A thin toothed cup takes torque from a fixed ring gear to an output hub while an oval bearing bends its rim twice per input turn, at 3,000 rpm for 10,000 hours in grease. From the face of the hub's 0.1 mm friction shim at z = 0, the hub side offers that 23 mm face, six M4 threads on 17 mm from 30° and 2.5 mm dowels on the same circle at 0° and 180°; a clamp ring presses on the boss from inside the cup, and its 10.99 mm spigot passes through into the hub. The 34 mm bearing is 6 mm wide with 0.2 mm chamfers, centred at z = 18, and stands 0.17 mm out at two lobes. The ring has 202 teeth of module 0.176 with 28° flanks and a 35.33 mm tip diameter from z = 14.5 to 22.5, the cavity ahead of it is 38 mm wide, the ratio is 100:1 and peaks reach 51 N m; make 20,000 a year.

Bending 3.6 billion times calls for a thin section in a tough steel: tempered 42CrMo4 bar. It is turned outside and drilled while solid, broached while its wall is thick, and only then bored thin.

For 100:1 the cup has 200 teeth. Their roots stand above the 0.2 mm wall, so the broach clears it. Because the rim cones when bent, the spaces lie 0.06 mm deeper at the mouth than at their inner end, and the whole face can bear.

A 0.25 mm diaphragm joins the wall to a 2.4 mm thick boss. Its worst shear, at 13 mm radius where the 1.5 mm boss fillet ends, is 51,000/(2π x 13² x 0.25) = 192 MPa. The corner to the wall has a 1 mm inner radius. The dowel holes are 2.6 mm, so the spigot alone centres the cup. A 0.15 mm chamfer and the bearing's own of 0.2 mm lead its lobes in, which stand out 0.17 mm.

The model, in CadQuery:

```python
"""Flexspline. The toothed cup; z = 0 meets the friction shim on the hub.

It is drawn unsprung: the oval bearing's two lobes stand 0.17 into its rim, and bend the teeth so far into the ring."""

from math import asin, cos, degrees, radians, sin, sqrt, tan
import cadquery as cq

CUP_Y = 13.5
RING_END_Y = 36
EDGE = 0.3  # lead-in chamfer
SMALL_EDGE = 0.2
DOWEL_PLAY = 0.1
CLEARANCE = {2: 2.2, 2.5: 2.9, 3: 3.4, 4: 4.5}
CUP_TEETH = 200
MODULE = 0.176
CUP_PITCH_D = MODULE * CUP_TEETH
ADDENDUM = 0.11  # at the lobes the teeth mesh 0.17 to 0.24 deep along their face; between them they pass 0.08 clear or more
CUP_TIP_D = CUP_PITCH_D + 2 * ADDENDUM
RING_FLANK_ANGLE = 28
CUP_FLANK_ANGLE = RING_FLANK_ANGLE + 180 / CUP_TEETH  # from the middle of a space, so that the tooth has the ring's angle
FLANK_KNEE, FLANK_R = 0.025, 0.7  # from this height over the pitch circle a flank curves away, which keeps the tips clear
FLANK_TOP = 0.19  # a space's outline ends this high over the pitch circle, beyond the tips
CUP_FOOT = 0.11
SPACE_W = 0.271  # on both pitch circles, over the balls; it takes up the bearing's play, and cam, cup and ring are matched as a set for no backlash
TOOTH_WIDTH, TOOTH_BEVEL = 7, 0.5  # the teeth have their full height up to the bevel at the mouth
CROWN_R, CROWN_Z = 1000, 9  # the cup cones, so its spaces run along this arc, 0.06 deeper at the mouth, and the whole face bears
HUB_BORE = 11  # H7, in the cup as in the hub, for the clamp ring's spigot
CUP_PCD, CUP_SCREWS, CUP_THREAD = 17, 6, 4
CUP_DOWEL_COUNT = 2  # they only clock shim, cup and clamp ring, which the spigot alone centres
CUP_DOWEL_D = 2.5
CUP_BORE, CUP_WALL, CUP_LENGTH = 34, 0.2, 21.5
CUP_D = CUP_BORE + 2 * CUP_WALL
BOSS_D, BOSS_H = 23, 2.4
DIAPHRAGM, CUP_CORNER_R, BOSS_FILLET_R = 0.25, 1, 1.5
TOOTH_Z = CUP_LENGTH - TOOTH_WIDTH
BEVEL_Z = CUP_LENGTH - TOOTH_BEVEL
TOOTH_RAMP, CUP_LEAD_IN = 1.5, 0.15
BEARING_W = 6
BEARING_SETBACK = 1.5  # of the outer ring, from the circular spline's end face
BALL_Y = RING_END_Y - BEARING_SETBACK - BEARING_W / 2

CUP_SPACE_ANGLES = [(k + 0.5) * 360 / CUP_TEETH for k in range(CUP_TEETH)]


def half_section(*corners):
    """The sketch of a turned piece, from its (diameter, z) corners."""
    return cq.Workplane("XZ").polyline([(d / 2, z) for d, z in corners]).close()


def rims(body, diameter, z):
    """The circular edges at this (diameter, z) corner."""
    return body.edges("%CIRCLE").filter(
        lambda e: abs(2 * e.radius() - diameter) + abs(e.Center().z - z) < 0.001
    )


def crown(z):
    """How much deeper the cup's tooth spaces lie at z than over the balls."""
    return ((z - CROWN_Z) ** 2 - (BALL_Y - CUP_Y - CROWN_Z) ** 2) / (2 * CROWN_R)


def cup_space(z):
    """The outline of one of the cup's tooth spaces at z, on +x: convex flank, straight flank, round root."""
    slope = radians(CUP_FLANK_ANGLE)
    pitch_r = CUP_PITCH_D / 2 - crown(z)

    def straight(height):
        return pitch_r + height, SPACE_W / 2 + height * tan(slope)

    def curved(height):
        rise = height - FLANK_KNEE
        spread = FLANK_R * cos(slope) - sqrt(FLANK_R**2 - (rise + FLANK_R * sin(slope)) ** 2)
        return pitch_r + height, straight(FLANK_KNEE)[1] + spread

    def opposite(point):
        return point[0], -point[1]

    foot, knee = straight(-CUP_FOOT), straight(FLANK_KNEE)
    middle, top = curved((FLANK_KNEE + FLANK_TOP) / 2), curved(FLANK_TOP)
    return (
        cq.Workplane("XY", origin=(0, 0, z))
        .moveTo(*top)
        .threePointArc(middle, knee)
        .lineTo(*foot)
        .tangentArcPoint(opposite(foot), relative=False)
        .lineTo(*opposite(knee))
        .threePointArc(opposite(middle), opposite(top))
        .close()
    )


def crowned_space():
    """The room of one of the cup's tooth spaces, swept along the crown's arc until it is past the mouth."""
    axis_x = CUP_PITCH_D / 2 - CROWN_R
    angle = degrees(asin((CUP_LENGTH + EDGE - CROWN_Z) / CROWN_R))
    return cup_space(CROWN_Z).revolve(angle, (axis_x, 0, 0), (axis_x, -1, 0))


diaphragm_z = BOSS_H - DIAPHRAGM
cup = half_section(
    (HUB_BORE, 0), (BOSS_D, 0), (BOSS_D, diaphragm_z), (CUP_D, diaphragm_z), (CUP_D, TOOTH_Z - TOOTH_RAMP),
    (CUP_TIP_D, TOOTH_Z), (CUP_TIP_D, BEVEL_Z), (CUP_TIP_D - 2 * SMALL_EDGE, CUP_LENGTH),
    (CUP_BORE, CUP_LENGTH), (CUP_BORE, BOSS_H), (HUB_BORE, BOSS_H),
).revolve(360, (0, 0, 0), (0, 1, 0))
cup = rims(cup, BOSS_D, diaphragm_z).fillet(BOSS_FILLET_R)
cup = rims(cup, CUP_BORE, BOSS_H).fillet(CUP_CORNER_R)
cup = rims(cup, CUP_D, diaphragm_z).fillet(CUP_CORNER_R + CUP_WALL)
cup = rims(cup, HUB_BORE, BOSS_H).chamfer(EDGE)
cup = rims(cup, CUP_BORE, CUP_LENGTH).chamfer(CUP_LEAD_IN)

cup = (
    cup.copyWorkplane(cq.Workplane("XY", origin=(0, 0, BOSS_H)))
    .polarArray(CUP_PCD / 2, 180 / CUP_SCREWS, 360, CUP_SCREWS)
    .hole(CLEARANCE[CUP_THREAD])
)
cup = (
    cup.copyWorkplane(cq.Workplane(cq.Plane((0, 0, 0), (1, 0, 0), (0, 0, -1))))
    .polarArray(CUP_PCD / 2, 0, 360, CUP_DOWEL_COUNT)
    .cskHole(CUP_DOWEL_D + DOWEL_PLAY, CUP_DOWEL_D + 2 * EDGE, 90, depth=BOSS_H)
)

space = crowned_space().val()
cup = cup.cut(cq.Compound.makeCompound(
    [space.rotate(cq.Vector(0, 0, 0), cq.Vector(0, 0, 1), a) for a in CUP_SPACE_ANGLES]
))

result = cup
```
